In a window cleaning robot a small motor turns each cleaning pad through a worm gear. Distances run along the motor's shaft from its front face.

1. The shaft is 2.3 mm in diameter and 12 mm long. Round it a fixed boss, 10 mm across, stands 2 mm out from the face.
2. The plastic worm wheel has 59 teeth of module 0.6, cut for a single right-hand start at 4.9° of lead. Its axis crosses at 22.1 mm, 21.2 mm to the side.
3. A ball bearing of 3 x 7 x 3 mm stands from 33 to 36 mm and must take the thrust, up to 32 N in both directions, so that the motor doesn't.
4. Torque reaches 18 mN m at stall; running speed is about 6,600 rpm, both ways, in grease.
5. Two screw heads on the motor's face, 5 mm across and 8 mm off the axis, must stay clear.

The need is 120,000 a year.

A metal worm on a plastic wheel runs cool and wears little, and free-cutting brass turns quickly from bar, which counts at 120,000 a year.

The wheel fixes the thread: its pitch radius is 17.7 mm, which leaves 3.5 mm for the worm, so 7 mm pitch diameter and 1.885 mm lead. Outside it is 8.2 mm, at the root 5.5 mm. The thread runs from 15 to 30.2 mm, well past the mesh on both sides.

The hub starts 3 mm from the motor's face, 1 mm clear of the boss, and is 9 mm long. Its 2.28 mm bore is pressed on the 2.3 mm shaft over 9 mm; it is drilled 1.5 mm deeper, so the shaft never bottoms. A relief separates hub and thread for the tool's run-in.

At the far end a 4.2 mm neck forms the shoulder for the bearing's inner ring, and a 2.97 mm journal goes through it. The journal is bonded in, so the bearing holds the worm against thrust in both directions.

The part in build123d (millimetres):

```python
"""Worm, along z from the hub's end, which stands 3 mm from the motor's face. WORM_X, WORM_END_X and WORM_BEARING_X count from 1 mm in front of that face."""

import math
from functools import cache
from build123d import *

WORM_M = 0.6
WORM_PITCH_D = 7
LEAD = math.pi * WORM_M
WORM_X, WORM_HUB_L, WORM_RELIEF, WORM_END_X, WORM_NECK_D = 2, 9, 3, 29.2, 4.2
WORM_BORE_D, WORM_BORE_L, WORM_GROOVE_TIP = 2.28, 10.5, 0.45
WORM_BEARING, WORM_BEARING_X = (3, 7, 3), 32  # 683: it takes the worm's thrust both ways, 32 N at most, and spares the motor
CUT = Mode.SUBTRACT


def tan(angle):
    return math.tan(math.radians(angle))


def section(profile):
    """An upright face from its corners (x, z); a third number rounds that corner."""
    with BuildSketch() as outline:
        Polygon(*[p[:2] for p in profile], align=None)
        for p in profile:
            if len(p) == 3:
                fillet(outline.vertices().sort_by_distance(p[:2])[0], p[2])
    return outline.sketch.face().rotate(Axis.X, 90)


def turned(*profile, angle=360):
    """A ring or a sector about z from its section (r, z)."""
    return Solid.revolve(section(profile).rotate(Axis.Z, -angle / 2), angle, Axis.Z)


def worm_sizes():
    """Outside and root radius, and where along the worm its relief, thread, neck and journal start and end."""
    shoulder = WORM_BEARING_X - WORM_X
    return (WORM_PITCH_D / 2 + WORM_M, WORM_PITCH_D / 2 - 1.25 * WORM_M, WORM_HUB_L, WORM_HUB_L + WORM_RELIEF, WORM_END_X - WORM_X, shoulder, shoulder + WORM_BEARING[2] + 0.2)


@cache
def make_worm():
    """Single start, right hand; its bore is pressed on the motor's shaft, and its journal is bonded in its bearing."""
    tip, root, hub, start, end, shoulder, length = worm_sizes()
    bore, neck, journal, flare = WORM_BORE_D / 2, WORM_NECK_D / 2, WORM_BEARING[0] / 2 - 0.015, (tip + 0.3 - root) * tan(20)
    gap = section([(root, -WORM_GROOVE_TIP / 2), (tip + 0.3, -WORM_GROOVE_TIP / 2 - flare), (tip + 0.3, WORM_GROOVE_TIP / 2 + flare), (root, WORM_GROOVE_TIP / 2)])
    turn = Solid.sweep(gap, Wire([Edge.make_helix(LEAD, LEAD, root)]), is_frenet=True)
    with BuildPart() as worm:
        add(turned((bore + 0.3, 0), (tip, 0), (tip, hub), (root - 0.15, hub), (root - 0.15, start), (tip, start), (tip, end - 0.8), (tip - 0.8, end), (neck, end), (neck, shoulder),
                   (journal, shoulder), (journal, length - 0.3), (journal - 0.3, length), (0, length), (0, WORM_BORE_L + bore / tan(59)), (bore, WORM_BORE_L), (bore, 0.3)).rotate(Axis.Z, 77))
        for k in range(math.ceil((end - start + 2) / LEAD)):
            add(turn.moved(Pos(0, 0, start - 1 + k * LEAD)), mode=CUT)
    return worm.part


result = make_worm()
```
